Design the base half of a chair actuator's gear box; 200,000 a year, indoors. Datum: the rear pivot pin, with x along the drive screw, y across it, z up. A screwed cover closes the box at y = 0.

It holds:
- a motor, 58 mm across, axis at x 48, z 21, face at y -39, with a 14 mm pilot and two M4 holes on a 40 mm circle, 30° off x. Its leads, with a 7 mm plug on their end, leave 19 mm above its axis through a tapered key on its face, 11.7 x 9.7 mm and 2.5 mm high;
- a 14.2 mm worm guide on that axis, from y -22, with a 2.2 mm wide key on top that reaches 9.5 mm from the axis;
- a 35 x 11 mm bearing from x 26, pulling up to 1,000 N towards +x;
- a fork, 25 mm wide and 30 high, with a 38 mm wide flange from x 20;
- a rail, 30 mm wide, z -12 to 21, from x 86;
- a retaining plate on the rail's end, 40 mm wide, x 83 to 86, z -19.6 to 26.5, with a 2.4 mm thick collar round the rail to x 92;
- a worm wheel, 37 mm across, on the drive screw at x 48, with a brake on its +x side;
- at y 0 in the sloped upper corners, the supply lead's strain relief (6.6 mm opening at x 25, z 44.5) and a blanking plug (10 mm opening at x 102, z 44.5).

A carriage returns to x 125. A removable cap will cover the motor's rear end.

Two crossed axes must stay 21 mm apart, so I mould the half box and the motor tube as one piece in glass-filled nylon. The box part is 93 x 77 mm and 39 mm deep. The tube runs on to y -77 with a wall of about 3 mm at its end, but 2 mm where its top is flat, and its bore tapers from 60 to 59.3 mm, clear of the motor.

A tower on the 3 mm floor takes the worm guide, and its bore narrows to 14.06 mm for the motor's pilot. A tapered 12 x 10 mm slot passes the plug and then takes the motor's key.

On the bearing's +x side stands a 3 mm rib with a 29 mm opening. Together with the cover's rib it offers π/4 x (35² - 29²) = 300 mm², so 1,000 N gives 3.3 MPa. Small crush ribs take up the rail's play when the cover closes. Six cored 3.3 mm pilots take 3.9 mm forming screws, and tongues locate the cover. The tube ends in a spigot with two barbs, so the cap needs no screws.

The part in CadQuery (millimetres):

```python
"""Gear housing."""

import math
import cadquery as cq

AXIS_HEIGHT = 23
DRAFT, RIB_DRAFT, LEAD_IN, ROOT_FILLET = 0.75, 0.5, 0.6, 0.6
FIT = 0.1
PLAY = 0.15
END_FLOAT = 0.25
BOX_LEFT, BOX_RIGHT, BOX_TOP, BOX_BOTTOM = 17, 110, 54, -AXIS_HEIGHT
CHAMFER_X, CHAMFER_Z, BOX_CORNER, BOX_EDGE = 16, 19, 5, 3
HOUSING_DEPTH = 39
WALL, RIB, CRADLE_RIBS, RAIL_RIB = 3, 2.4, (-5, 5), 4.5
TONGUE_W, TONGUE_H = 1.4, 2
TONGUES = [(40, 88, BOX_TOP - WALL), (43, 69, BOX_BOTTOM + WALL - TONGUE_W)]
CRUSH, CRUSH_W = 0.04, 1.2  # the crush ribs stand so far into the rail
HOLDER_AT = (65, 44)
LOW_SCREW_Z = BOX_BOTTOM + 4.7
MIDDLE_SCREW_X, FRONT_SCREW_X, CORNER_SCREW, REAR_SCREW = 77, 97.5, (21.8, BOX_BOTTOM + 4), (26.5, 22.3)
COVER_SCREWS = [CORNER_SCREW, (MIDDLE_SCREW_X, LOW_SCREW_Z), (FRONT_SCREW_X, LOW_SCREW_Z), REAR_SCREW, (FRONT_SCREW_X, 31), HOLDER_AT]
BOSS_D = 8
PILOT_D = 3.3
PORT_Z = BOX_TOP - CHAMFER_Z / 2
CABLE_PORT = cq.Plane((BOX_LEFT + CHAMFER_X / 2, 0, PORT_Z), (0, 1, 0), (-CHAMFER_Z, 0, CHAMFER_X))
SPARE_PORT = cq.Plane((BOX_RIGHT - CHAMFER_X / 2, 0, PORT_Z), (0, 1, 0), (CHAMFER_Z, 0, CHAMFER_X))
RELIEF_FACE_D = 8.5
RELIEF_SUNK = 0.8
RELIEF_NECK_D = 6.6
BLANK_NECK_D = 10
MOTOR_X, MOTOR_Z = 48, 21
TUBE_D, TUBE_END, TUBE_BLEND = 68, 77, 3
TUBE_BORE = 60
SNAP_ROOT_D = 62.4
SNAP_BARB = 0.65
SNAP_W = 24
SNAP_L = 4
SNAP_LEDGE = 1.7
SNAP_FLANK = 55
MOTOR_PCD = 40
MOTOR_CLOCK = 30
MOTOR_SCREW_D = 4
MOTOR_HOLES = [(way * MOTOR_PCD / 2 * math.cos(math.radians(MOTOR_CLOCK)), way * MOTOR_PCD / 2 * math.sin(math.radians(MOTOR_CLOCK))) for way in (1, -1)]
LEAD_SLOT_R = 19
LEAD_SLOT_W = 12
LEAD_SLOT_H = 10
LEAD_SLOT_TAPER = 10
SLEEVE_D = 14.2
SLEEVE_FROM = -22
SLEEVE_DISC = 15
SLEEVE_KEY_W = 2.2
TOWER_D = 19
TOWER_TOP = 16
BEARING_D = 35
BEARING_W = 11
BEARING_X = 26
BEARING_END = BEARING_X + BEARING_W
SHOULDER_D = 29
DOG_D = 30.8
DOG_END = 69.8
CLEVIS_W = 25
CLEVIS_H = 30
FLANGE_W = 38
FLANGE_X = BOX_LEFT + WALL
RAIL_W = 30
RAIL_BOTTOM = -12
RAIL_TOP = 21
RAIL_X = 86
PLATE_T = 3
PLATE_W = 40
PLATE_TOP = 26.5
COLLAR_L = 6
COLLAR_T = 2.4
ALONG_X, TO_FRONT = "YZ", "XZ"


def slope(length, angle=RIB_DRAFT):
    return length * math.tan(math.radians(angle))


def rect(u0, u1, v0, v1, corner=0):
    sketch = cq.Sketch().push([((u0 + u1) / 2, (v0 + v1) / 2)]).rect(abs(u1 - u0), abs(v1 - v0)).reset()
    if corner:
        sketch = sketch.vertices().fillet(corner).reset()
    return sketch


def disc(d, at=(0, 0)):
    return cq.Sketch().push([at]).circle(d / 2).reset()


def drafted(profile, wide, narrow, plane=TO_FRONT, angle=RIB_DRAFT):
    """Extrudes a profile along the plane's normal from the level wide to the level narrow, with draft."""
    return cq.Workplane(plane).workplane(offset=wide).placeSketch(profile).extrude(narrow - wide, taper=angle)


def straight(profile, start, end, plane=TO_FRONT):
    return drafted(profile, start, end, plane, 0)


def section(at, depth):
    """A workplane through an axis that runs to the front: x is the radius, y the way along the axis."""
    return cq.Workplane(cq.Plane((at[0], -depth, at[1]), (1, 0, 0), (0, 0, -1)))


def turned(*points, at, depth):
    """Revolves an outline of (radius, way to the front) about an axis that starts at that depth."""
    return section(at, depth).polyline(points).close().revolve(360, (0, 0, 0), (0, 1, 0))


MOTOR_AT = (MOTOR_X, MOTOR_Z)
MOTOR_SCREWS = [(MOTOR_X + x, MOTOR_Z - y) for x, y in MOTOR_HOLES]
LEAD_SLOT = (MOTOR_X, MOTOR_Z + LEAD_SLOT_R)


def box_outline(inset=0):
    corners = [(BOX_LEFT, BOX_BOTTOM), (BOX_RIGHT, BOX_BOTTOM), (BOX_RIGHT, BOX_TOP - CHAMFER_Z),
               (BOX_RIGHT - CHAMFER_X, BOX_TOP), (BOX_LEFT + CHAMFER_X, BOX_TOP), (BOX_LEFT, BOX_TOP - CHAMFER_Z)]
    wire = cq.Wire.makePolygon([cq.Vector(x, z, 0) for x, z in corners], close=True)
    if inset:
        wire = wire.offset2D(-inset, "intersection")[0]
    return cq.Sketch().face(wire).vertices().fillet(BOX_CORNER - inset).reset()


def tube_profile(d, low, high):
    return disc(d, MOTOR_AT).push([(BOX_RIGHT / 2, (low + high) / 2)]).rect(BOX_RIGHT, high - low, mode="i").reset()


def tube_blend():
    """The fillet between the motor tube and the gear box's face; it runs out toward the edges."""
    r, out = TUBE_D / 2 - slope(HOUSING_DEPTH, DRAFT) - 0.1, TUBE_BLEND + 0.5
    ring = (
        section(MOTOR_AT, HOUSING_DEPTH)
        .moveTo(r - 1, -1)
        .lineTo(r + out, -1)
        .lineTo(r + out, -0.1)
        .lineTo(r + TUBE_BLEND, -0.1)
        .tangentArcPoint((r, TUBE_BLEND - 0.1), relative=False)
        .lineTo(r, out)
        .lineTo(r - 1, out)
        .close()
        .revolve(360, (0, 0, 0), (0, 1, 0))
    )
    return ring.intersect(drafted(box_outline(BOX_EDGE), HOUSING_DEPTH - 1, HOUSING_DEPTH + out, angle=25))


def box_room(depth):
    """The hollow of the housing, less the ribs and bosses that stand on its floor."""
    root = slope(depth)
    left, low = BOX_LEFT + 1, BOX_BOTTOM + 1
    cheek, plate_back, collar_end = BEARING_D / 2, RAIL_X - PLATE_T - PLAY - root, RAIL_X + COLLAR_L + PLAY + root
    middle, shelf = BEARING_X + BEARING_W / 2, DOG_D / 2 + 2.3
    ribs = [(BEARING_END - 0.1, BEARING_END + END_FLOAT + WALL, low, cheek + RIB, 0),  # takes the pull of the bearing
            (left - 2, BEARING_END + 1, cheek, cheek + RIB, 0),
            *[(left, BEARING_END + 1, z - RIB / 2, z + RIB / 2, 0) for z in CRADLE_RIBS],  # cradle of clevis and bearing
            (middle - RIB / 2, middle + RIB / 2, low, 3 - cheek, 0),  # under the bearing
            (MOTOR_X + SLEEVE_D / 2 + 1.5, DOG_END - 1.5, shelf, shelf + RIB, 0),  # keeps the wires off the brake
            (plate_back - RIB, plate_back, low, PLATE_TOP + RIB, RAIL_W / 2 + 1),  # behind the retaining plate
            (collar_end, collar_end + RIB, low, PLATE_TOP + RIB, 0),  # second seat of the rail
            (plate_back - RIB, collar_end + 1, PLATE_TOP + PLAY + root, PLATE_TOP + PLAY + root + RIB, 0),
            (plate_back - 1, BOX_RIGHT - 1, RAIL_RIB - RIB / 2, RAIL_RIB + RIB / 2, RAIL_W / 2),
            (HOLDER_AT[0] - RIB / 2, HOLDER_AT[0] + RIB / 2, HOLDER_AT[1], BOX_TOP - 1, TONGUE_H + 1)]
    room = drafted(box_outline(WALL), 0, depth - WALL, angle=DRAFT)
    room = room.union(drafted(tube_profile(TUBE_BORE, cheek + 1, MOTOR_Z + 12), 0, depth - WALL, angle=DRAFT))
    for x0, x1, z0, z1, top in ribs:
        grow = slope(depth - top)
        room = room.cut(drafted(rect(x0 - grow, x1 + grow, z0 - grow, z1 + grow), depth, top))
    for at in COVER_SCREWS:
        room = room.cut(drafted(disc(BOSS_D + 2 * root, at), depth, 0))
    room = room.cut(drafted(disc(TOWER_D + root, MOTOR_AT), depth, TOWER_TOP))
    return room.faces("<Y").edges().fillet(ROOT_FILLET)


def bored(at, d, mouth, end):
    """A cored hole between two depths, d across at its mouth, with draft and a lead-in."""
    r, length = d / 2, end - mouth
    return turned((0, 0), (r + LEAD_IN, 0), (r, LEAD_IN), (r - slope(length - LEAD_IN), length), (0, length),
                  at=at, depth=mouth)


def crush_ribs(body):
    """Narrow ribs above, below and beside the rail in both of its seats; the cover screws close the halves on them."""
    flank, ramp = RAIL_W / 2, 2
    for x in (RAIL_X + COLLAR_L + 0.4 + RIB / 2, BOX_RIGHT - WALL / 2):
        start, end = x - CRUSH_W / 2, x + CRUSH_W / 2
        for face, way in ((RAIL_TOP, 1), (RAIL_BOTTOM, -1)):
            rib = [(0.5, PLAY + 0.05), (0.5 + ramp, -CRUSH), (flank + 0.5, -CRUSH), (flank + 0.5, 1), (0.5, 1)]
            points = [(-y, face + way * z) for y, z in rib]
            body = body.union(cq.Workplane(ALONG_X).workplane(offset=start).polyline(points).close().extrude(CRUSH_W))
        body = body.union(straight(rect(CRUSH - flank, -flank - 1, RAIL_BOTTOM - 0.5, RAIL_TOP + 0.5), start, end, ALONG_X))
    return body


def box_seats(body):
    """Cuts the openings for the clevis and the strain relief, and the seats."""
    half = CLEVIS_H / 2 + FIT
    rim, gap = COLLAR_T + 2 * PLAY, 2 * PLAY
    key = SLEEVE_KEY_W / 2 + 0.2
    notch = rect(MOTOR_X - key, MOTOR_X + key, MOTOR_Z, MOTOR_Z + TOWER_D / 2 + 1)
    body = (
        body
        .cut(drafted(rect(BOX_LEFT - 5, FLANGE_X + 1, -half, half), 0, CLEVIS_W / 2 + FIT, angle=DRAFT))
        .cut(straight(disc(RELIEF_FACE_D), -RELIEF_SUNK, 2, CABLE_PORT))
        .cut(straight(disc(RELIEF_NECK_D), -WALL - 1, 2, CABLE_PORT))
        .cut(drafted(rect(FLANGE_X, BEARING_X + 0.5, -half, half), 0, FLANGE_W / 2 + FIT, angle=DRAFT))
        .cut(straight(disc(BEARING_D), BEARING_X - 0.2, BEARING_END + END_FLOAT, ALONG_X))
        .cut(straight(disc(SHOULDER_D), BEARING_END, BEARING_END + WALL + 1, ALONG_X))
        .cut(drafted(rect(RAIL_X, BOX_RIGHT + 2, RAIL_BOTTOM - PLAY, RAIL_TOP + PLAY), 0, RAIL_W / 2 + FIT))
        .cut(drafted(rect(RAIL_X - 1, RAIL_X + COLLAR_L + gap, RAIL_BOTTOM - rim, RAIL_TOP + rim), 0, RAIL_W / 2 + rim))
        .cut(drafted(rect(RAIL_X - PLATE_T - gap, RAIL_X + gap, 0, PLATE_TOP), 0, PLATE_W / 2 + PLAY))
        .cut(straight(disc(BLANK_NECK_D), -WALL - 1, 1, SPARE_PORT))
        .cut(drafted(notch, SLEEVE_DISC - 1, -SLEEVE_FROM + 0.1))
    )
    return crush_ribs(body)


def snap_flank(radius):
    """How far from the tube's end the barbs' back flank lies at that radius."""
    return SNAP_LEDGE - slope(SNAP_ROOT_D / 2 + SNAP_BARB - radius, 90 - SNAP_FLANK)


def snap_spigot():
    """The tube's spigot with two opposite barbs, over which the cap's rim goes oval."""
    root, barb = SNAP_ROOT_D / 2, SNAP_ROOT_D / 2 + SNAP_BARB
    barbs = turned((0, snap_flank(root)), (root, snap_flank(root)), (barb, SNAP_LEDGE), (barb, SNAP_LEDGE + 0.5),
                   (root - 0.2, SNAP_L), (0, SNAP_L), at=MOTOR_AT, depth=TUBE_END)
    band = rect(MOTOR_X - TUBE_D, MOTOR_X + TUBE_D, MOTOR_Z - SNAP_W / 2, MOTOR_Z + SNAP_W / 2)
    spigot = turned((0, 0), (root, 0), (root, SNAP_LEDGE + 0.5), (root - 0.2, SNAP_L), (0, SNAP_L),
                    at=MOTOR_AT, depth=TUBE_END)
    return barbs.intersect(straight(band, TUBE_END, TUBE_END + SNAP_L)).union(spigot)


def lead_slot():
    """It passes the motor's plug, and takes the key on the motor's face."""
    x, z = LEAD_SLOT
    return drafted(rect(x - LEAD_SLOT_W / 2, x + LEAD_SLOT_W / 2, z - LEAD_SLOT_H / 2, z + LEAD_SLOT_H / 2, 2),
                   HOUSING_DEPTH, HOUSING_DEPTH - WALL, angle=LEAD_SLOT_TAPER)


def housing_skin():
    """The outside of the gear housing with its motor tube."""
    return (
        drafted(box_outline(), 0, HOUSING_DEPTH, angle=DRAFT)
        .faces("<Y").edges().fillet(BOX_EDGE)
        .union(drafted(tube_profile(TUBE_D, BOX_BOTTOM, BOX_TOP), 0, TUBE_END, angle=DRAFT))
        .union(tube_blend())
        .union(snap_spigot())
        .cut(drafted(disc(TUBE_BORE, MOTOR_AT), TUBE_END + SNAP_L, HOUSING_DEPTH))
        .cut(lead_slot())
    )


floor = HOUSING_DEPTH - WALL
housing = housing_skin().cut(box_room(HOUSING_DEPTH))
housing = box_seats(housing)
housing = housing.cut(bored(MOTOR_AT, SLEEVE_D + 0.25, TOWER_TOP, HOUSING_DEPTH))
for at in COVER_SCREWS:
    housing = housing.cut(bored(at, PILOT_D, 0, floor - 1))
for at in MOTOR_SCREWS:
    housing = housing.cut(straight(disc(MOTOR_SCREW_D + 0.5, at), floor, HOUSING_DEPTH))
for x0, x1, z in TONGUES:
    housing = housing.union(drafted(rect(x0, x1, z, z + TONGUE_W), 0, -TONGUE_H, angle=4))

result = housing
```
